- Two neighbouring strings of solar cells end side by side; this conductor joins them in series.
- Datum: the line of the cells' outer edges, midway between the strings.
- String centres lie 92.25 mm either side. Each sends out 16 wires of 0.3 mm, 11.375 mm apart, which end 4.8 mm beyond the line.
- All the wires are soldered to its front face. Glass lies 0.5 mm behind the wires' rear surface.
- The glass edge is 17 mm beyond the line, and live metal must stay 10 mm from it. Keep 1.5 mm from the cells.
- The next such conductor is centred 369 mm away, at another voltage; keep 5 mm between them.
- Current: 7.15 A, or 8.9 A with rear light.
- Sealed in rubber, −40 to 85 °C. Needed: 6,000,000 a year.

The edge rule leaves a band from 1.5 to 7 mm beyond the cells. A 4 mm wide strip set from 2 to 6 mm fits it with 1 mm to spare at the outside, and gives each wire 2.8 mm of solder lap.

At 0.3 mm thick it leaves 0.2 mm for rubber in front of the glass. The section is 1.2 mm². Current builds up from both ends to the middle, so the loss is 7.15² × 5.1 mΩ / 3 = 0.09 W, too little to justify thicker copper.

The length is 359 mm: the outermost wires are 355.1 mm apart, and about 2 mm remains beyond each. The neighbouring strip is then 10 mm away. With every wire at one height, the piece needs no bend or hole. It is tinned ETP copper strip, cut to length.

CAD program (build123d, mm):

```python
"""End ribbon, centred on the origin. The brief's datum line lies 4 mm from its middle, toward the cells."""

from build123d import *

CELL_W = 182
WIRES = 16
STRING_GAP = 2.5
COLUMN_PITCH = CELL_W + STRING_GAP
WIRE_PITCH = CELL_W / WIRES
END_RIBBON_W = 4
RIBBON_T = 0.3
RIBBON_OVER = 2
RIBBON_REACH = (WIRES - 1) * WIRE_PITCH / 2 + RIBBON_OVER  # from the middle of a string
END_RIBBON_L = round(COLUMN_PITCH + 2 * RIBBON_REACH)

with BuildPart() as part:
    Box(END_RIBBON_L, END_RIBBON_W, RIBBON_T)

result = part.part
```
